- Holds the lower part of an upright energy chain, 85 x 50, against the side of a gantry's carriage.
- Datum: the carriage wall, on the chain's centre line, level with the chain's lower end.
- Wall: M6 threads at 20 and 125 up; its top edge is at 150. The chain continues far above it.
- The chain's near side stands 7 from the wall, its far side 57.
- Chain fixing: two M5 threads, 50 apart, in the far side at 20 up.
- The chain goes in from above, after this part is on the wall.
- Load: about 3 kg of chain and hoses, swaying at up to 6 m/s² when the carriage stops.
- Dry hall. Forty needed each year.

The chain needs support on all sides low down, and a back to lean on higher up. Stock rectangular tube gives both: 100 x 60 with 3 mm wall, sawn to 390, leaves 94 x 54 inside.

The chain lies against the outer wall, so 4 remains on the carriage side. The heads of M6 button screws, 3.3 high, fit in that gap and the chain slides past them. They are reached through 12 mm holes in the outer wall, opposite each screw. Two 5.5 mm holes at 20 up take the chain's own screws from outside. The screw heads leave the chain only 0.7, and stock tube may be 0.6 narrow with each wall 0.3 too thick, 1.2 in all. So a bar is used only if it measures at least 53.5 inside, across the 60 side.

Above the carriage wall, from 150 up, the inner side is milled off and an open channel 46 deep remains. The load is a few tens of newtons, so stock wall is ample and S235 is the cheapest choice.

The model, in OpenSCAD:

```openscad
// Chain sleeve. The origin is the middle of the tube's lower end; z points up and the carriage wall lies at y = 30.

$fn = 96;
eps = 0.01;

BOX_H = 325;
RAM_HEAD_T = 20;
BUFFER_H = 30;
Z_CHAIN_RUN = 650;
Z_CHAIN_BACK = 450;
CHAIN_END = 20;
Z_CHAIN_HOLES = [50, 110];
SLEEVE = [100, 60];
SLEEVE_WALL = 3;
SLEEVE_R = 6;
SLEEVE_L = 390;
SLEEVE_HOLES = [20, 125];
SLEEVE_Z = BOX_H + BUFFER_H + RAM_HEAD_T + Z_CHAIN_BACK - Z_CHAIN_RUN;
SLEEVE_OPEN = BOX_H - SLEEVE_Z;  // above the carriage wall the sleeve is an open channel
SLEEVE_CUT = 14;
CLEARANCE_M5 = 5.5;
CLEARANCE_M6 = 6.6;
ACCESS_D = 12;
PY = 1;
NY = -1;

// Cuts through the sleeve wall on the side that faces out (PY or NY)
module drill(diameter, out, x, z) {
    translate([x, out * SLEEVE[1] / 2, z])
        rotate([out * 90, 0, 0])
            translate([0, 0, -eps])
                cylinder(d = diameter, h = SLEEVE_WALL + 2 * eps);
}

module rounded_rectangle(width, height, radius) {
    offset(r = radius)
        square([width - 2 * radius, height - 2 * radius], center = true);
}

module hollow_section(width, height, wall, radius) {
    difference() {
        rounded_rectangle(width, height, radius);
        rounded_rectangle(width - 2 * wall, height - 2 * wall, radius - wall);
    }
}

module tube() {
    difference() {
        linear_extrude(SLEEVE_L)
            hollow_section(SLEEVE[0], SLEEVE[1], SLEEVE_WALL, SLEEVE_R);

        translate([-SLEEVE[0] / 2 - eps, SLEEVE[1] / 2 - SLEEVE_CUT, SLEEVE_OPEN])
            cube([SLEEVE[0] + 2 * eps, 2 * SLEEVE_CUT, SLEEVE_L]);

        for (z = SLEEVE_HOLES) {
            drill(CLEARANCE_M6, PY, 0, z);  // box
            drill(ACCESS_D, NY, 0, z);      // access
        }
        for (side = [-1, 1])
            drill(CLEARANCE_M5, NY, side * Z_CHAIN_HOLES[0] / 2, CHAIN_END);  // chain
    }
}

tube();
```
